A refrigerator door must stop at 115°. Please design the piece under the door that meets the fixed stop on the bottom hinge.

Datum: the hinge axis at the door's underside, door shut; x towards the hinge edge, y towards the cabinet, seen from above. The door opens anticlockwise.
- The door has M5 threads at (-35, 0) and (-75, 0).
- The fixed stop is a round head, 10 mm across, centred at (-17.0, -13.9). It stands from 6.4 to 14 mm below the door, on the hinge plate.
- Round the axis are a collar of 18 mm diameter and, in the top millimetre, a flange of 20 mm.
- The door's edge is at x = 12; the cabinet's front is at y = 32.
- Load: 60 N at the handle, 568 mm from the axis, pushing the door past its stop.

Indoor air, wiped with detergent. One per door, 3,000 a year.

The fixed stop is at 22 mm radius, so the load there is 60 × 568 / 21.4 = 1,590 N. That calls for steel: S355 plate, 5 mm thick, laser-cut, and zinc-plated against rust, since it is wiped with detergent. It passes 1.4 mm above the fixed head.

The lug carries an M6 thread for a screw whose 10 mm head is the moving stop. The thread is also at 22 mm radius, at 78° from x. Two 10 mm heads touch when their centres are 26.3° apart, and 78 + 115 + 26.3 = 219.3°, which is where the fixed head stands.

A straight bar, 18 mm wide, takes the two M5 screws. From it an arm slants round the hinge and stays 12 mm from the axis, 3 mm clear of the collar. The load pulls along the bar but 21.4 mm to one side, so the screws form a couple of 1,590 × 21.4 / 40 = 850 N. Beside the first screw the bar bends with 850 × 35 / 270 = 110 MPa, and the direct pull adds at most 1,590 / 90 = 18 MPa. The heads meet 7 mm below the plate's middle, so the load also presses the lug's tip up against the door; this is to be tested. Outer corners have a 4 mm radius.

The model, in build123d:

```python
"""Stop lug. Under the door; the head of its screw meets that of the screw in the bottom hinge.

x and y are the brief's; z = 0 is the lug's underside, 5 mm below the door, and z = 5 lies against the door.
"""

from math import asin, degrees
from build123d import *

PLATE_T = 5
SWING, STOP_R, STOP_ANGLE, STOP_HEAD, LUG_XS = 115, 22, 78, 10, (-35, -75)  # door stop
LUG_STOP, HINGE_STOP = (Vector(STOP_R, 0).rotate(Axis.Z, STOP_ANGLE + a) for a in (0, SWING + 2 * degrees(asin(STOP_HEAD / 2 / STOP_R))))


def holes(places, d, depth=8):
    with Locations(*places):
        Hole(d / 2, depth)


end = LUG_XS[1] - 9
with BuildPart() as part:
    with BuildSketch() as shape:
        Polygon((end, -9), (-26, -9), (-5, 12), (11.5, 12), (11.5, 28), (-12, 28), (-40, 9), (end, 9), align=None)
        fillet(shape.vertices(), 4)
    extrude(amount=PLATE_T)
    holes([(x, 0) for x in LUG_XS], 5.3)
    holes([Pos(LUG_STOP)], 6)  # M6

result = part.part
```
